Three motor controllers of a battery truck sit on a painted steel bulkhead. This part carries them and spreads their heat into it.

Positions count from the traction controller's middle, to the right and up, in mm.

- Traction controller: 130 x 165, at (0, 0). Pump controller: 130 x 95, at (0, −140). Steering drive: 95 x 160, at (132, −7).
- Each has a 4 mm flange with four M5 screws, 7 mm in from its corners.
- The bulkhead has M6 threads at (−48, −205), (44, −205), (−33, 98) and (177, 98).
- A lug of the body stands in front of the upper left corner. It begins at x = −54 and lies between 85 and 92 up. The part goes in past it from the front.
- A bearer for the deck reaches forward over the plate, between x = −5 and 25. Its tip, 190 in front of the bulkhead, comes down to 104 up. Below the steering drive stands a wall of the wheel well, with its top at −235.
- Closed compartment, up to 40 °C outside.
- 200 a year.

Heat has to leave three small footprints and reach a wide area of steel, so the plate is aluminium 6061, which conducts about three times better than steel. It stays bare, because paint would insulate both faces. The bulkhead's own paint stays in the way, but over the plate's 0.08 m² a coat of 0.1 mm costs only about 0.6 K per 100 W.

It is laser-cut from 6.35 mm sheet, 257 x 327 mm, which covers all three controllers and the bulkhead's threads. The thickness comes from the screws. The controllers' M5 threads are tapped straight into the plate, and an M5 x 10 through a 4 mm flange engages by 6 mm without touching the bulkhead. No nuts are needed behind, so the back lies flat on the steel.

The upper left corner is notched, so the plate passes the body's lug on its way in. The plate's top edge is at 110, 6 mm above the tip of the deck's bearer, so the plate goes in about 10 mm low and rises behind the tip. The lower right corner, below the steering drive, is cut away too, which gives more room over the wheel well's wall meanwhile. Four 6.6 mm holes take the M6 screws, all clear of the controllers.

The model, in build123d:

```python
"""Heat plate, seen from the front: x to the right, y up, its back at z = 0. The traction controller's middle is at (-272, 562)."""

from math import atan2, cos, tan
from build123d import *

T6 = 6.35
CLEAR = {3: 3.4, 4: 4.5, 5: 5.5, 6: 6.6, 8: 9, 10: 11, 12: 13.5, 14: 15.5, 16: 17.5}
SIDES = (1, -1)  # right, left
HOOD_BLOCK_Z = 654
HEAT_PLATE = (-337, -80, 345, 672)
HEAT_SCREWS = [(-320, 357), (-305, 660), (-95, 660), (-228, 357)]
TRACTION_CONTROLLER, PUMP_CONTROLLER, STEERING_DRIVE = (-272, 562, 130, 165, 68), (-272, 422, 130, 95, 60), (-140, 555, 95, 160, 42)


def ears(unit):
    """The four screws of a unit that is given as middle, width and height."""
    x, z, width, height, _ = unit
    return [(x + sx * (width / 2 - 7), z + sz * (height / 2 - 7)) for sx in SIDES for sz in SIDES]


def turn_at(points, k):
    """The angle by which a polyline turns at its corner k, in radians, left positive."""
    a, b, c = (Vector(*points[(k + i) % len(points)][:2]) for i in (-1, 0, 1))
    return atan2((b - a).cross(c - b).Z, (b - a).dot(c - b))


def path(points, closed=True):
    """Lines through the points; a third number rounds that corner."""
    spots = []
    for k, p in enumerate(points):
        here = Vector(*p[:2])
        if len(p) > 2 and p[2] > 0:
            back, on = ((Vector(*points[(k + i) % len(points)][:2]) - here).normalized() for i in (-1, 1))
            half = abs(turn_at(points, k)) / 2
            spots.append((here + back * p[2] * tan(half), here + (back + on).normalized() * p[2] * (1 / cos(half) - 1), here + on * p[2] * tan(half)))
        else:
            spots.append((here,))
    edges = []
    for k, spot in enumerate(spots):
        if len(spot) == 3:
            edges.append(Edge.make_three_point_arc(*spot))
        following = spots[(k + 1) % len(spots)][0]
        if (closed or k + 1 < len(spots)) and (following - spot[-1]).length > 1e-6:
            edges.append(Edge.make_line(spot[-1], following))
    return edges


def area(points):
    face = Face(Wire(path(points)))
    return face if face.normal_at().Z > 0 else -face


def outline(points, mode=Mode.ADD):
    add(area(points), mode=mode)


def rect(u0, u1, v0, v1, radius=0, mode=Mode.ADD):
    outline([(u0, v0, radius), (u1, v0, radius), (u1, v1, radius), (u0, v1, radius)], mode)


def window(u0, u1, v0, v1, radius=0):
    rect(u0, u1, v0, v1, radius, Mode.SUBTRACT)


def holes(diameter, points):
    with Locations(*points):
        Circle(diameter / 2, mode=Mode.SUBTRACT)


with BuildPart() as part:
    with BuildSketch():
        rect(*HEAT_PLATE, 6)
        window(-210, 0, 300, 372, 6)
        window(-400, -318, HOOD_BLOCK_Z - 8, 700, 4)
        holes(CLEAR[6], HEAT_SCREWS)
        holes(5, [p for unit in (TRACTION_CONTROLLER, PUMP_CONTROLLER, STEERING_DRIVE) for p in ears(unit)])
    extrude(amount=T6)

result = part.part
```
